Under the left side of a desk-shaped laser machine of up to 250 kg, this part joins two frame posts to a castor and two levelling feet, and up to 1.5 kN can come down through one post when the operator leans on the top. It fills the 97 mm between side sill and knee recess wall, within skins 647 mm apart; from the middle of that space, x inward and y rearward, the 40 mm square posts stand at x -28.5, y ±285, the M16 feet at x 3, y ±285, and the castor below at x 0, y -165, with M8 screws 51.5 mm apart in x and 61.5 mm in y. A 10 mm thick bar with the rear castors meets its inner edge, flush above and below, and the cabinet's floor lies on both; 120 are needed a year.

The plate has to carry a post's load sideways to a castor or foot, and hold their threads. I laser cut it from 10 mm S235, which welds to posts, sill and recess wall and is powder coated with them.

The thickness matches the rear castor bar, so all four castors bolt on at one height and the floor lies flat. On the castors, the plate bends most over the wheel. When the wheel trails rearward, 30 mm behind its swivel axis, it stands 150 mm behind the front post, in line with the rear pair of castor screws. Across those two holes the section modulus is (97 - 16) x 10² / 6 = 1,350 mm³, so 1,500 N x 150 mm / 1,350 mm³ gives about 167 MPa, 71% of the steel's 235 MPa yield, without counting the sheets welded along its edges.

Ten millimetres also gives the M16 studs five turns and the M8 screws more than seven, so feet and castor need no nuts above the plate. At 620 mm long it runs 5 mm past each post, which leaves a ledge for the weld.

CAD program (build123d, mm):

```python
"""Left sole plate."""

from build123d import *

UP = (0, 0, 1)
RIGHT = (1, 0, 0)
BACK = (0, 1, 0)
LOW = (Align.CENTER, Align.CENTER, Align.MIN)
CUT = Mode.SUBTRACT
SIDES = (1, -1)
WIDTH = 850
SHEET = 1.5
IN_X = WIDTH / 2 - SHEET
KNEE_W = 650
SOLE_T, SOLE_W, SOLE_L = 10, IN_X - KNEE_W / 2 - SHEET, 620
SOLE_X = IN_X - SOLE_W / 2
FOOT_X = 372
FOOT_Y = 285
FOOT_THREAD = 16
FRONT_CASTOR = (SOLE_X, -165)
CASTOR_THREAD = 8
CASTOR_HX = 61.5  # bolt holes apart, along the plate's length
CASTOR_HY = 51.5  # bolt holes apart, along its width


def at(origin, z=UP, x=None):
    """The place whose z axis points along z."""
    return Plane(origin, x or (BACK if abs(z[0]) == 1 else RIGHT), z).location


def grid(size, z=0, x=0, y=0):
    """The four corners of a rectangular pattern."""
    return [(x + a * size[0] / 2, y + b * size[1] / 2, z) for a in SIDES for b in SIDES]


def bosses(points, d, length, way=UP, mode=Mode.ADD):
    with Locations(*[at(p, way) for p in points]):
        Cylinder(d / 2, length, align=LOW, mode=mode)


def holes(points, d, depth, way=UP):
    bosses(points, d, depth, way, CUT)


def slab(w, h, r, t, place=Location(), mode=Mode.ADD):
    """A plate or pocket with round corners, from its place along z."""
    with BuildSketch(Plane(place)) as outline:
        RectangleRounded(w, h, r)
    extrude(outline.sketch, t, mode=mode)


def foot_holes(side):
    return [(side * (FOOT_X - SOLE_X), s * FOOT_Y, 0) for s in SIDES]


def make_right_sole_plate():
    """Carries two posts, two feet and a front castor."""
    with BuildPart() as plate:
        slab(SOLE_W, SOLE_L, 3, SOLE_T)
        holes(foot_holes(1), FOOT_THREAD, SOLE_T)
        holes(grid((CASTOR_HY, CASTOR_HX), y=FRONT_CASTOR[1]), CASTOR_THREAD, SOLE_T)
    return plate.part


with BuildPart() as plate:
    add(make_right_sole_plate())
    mirror(about=Plane.YZ, mode=Mode.REPLACE)

result = plate.part
```
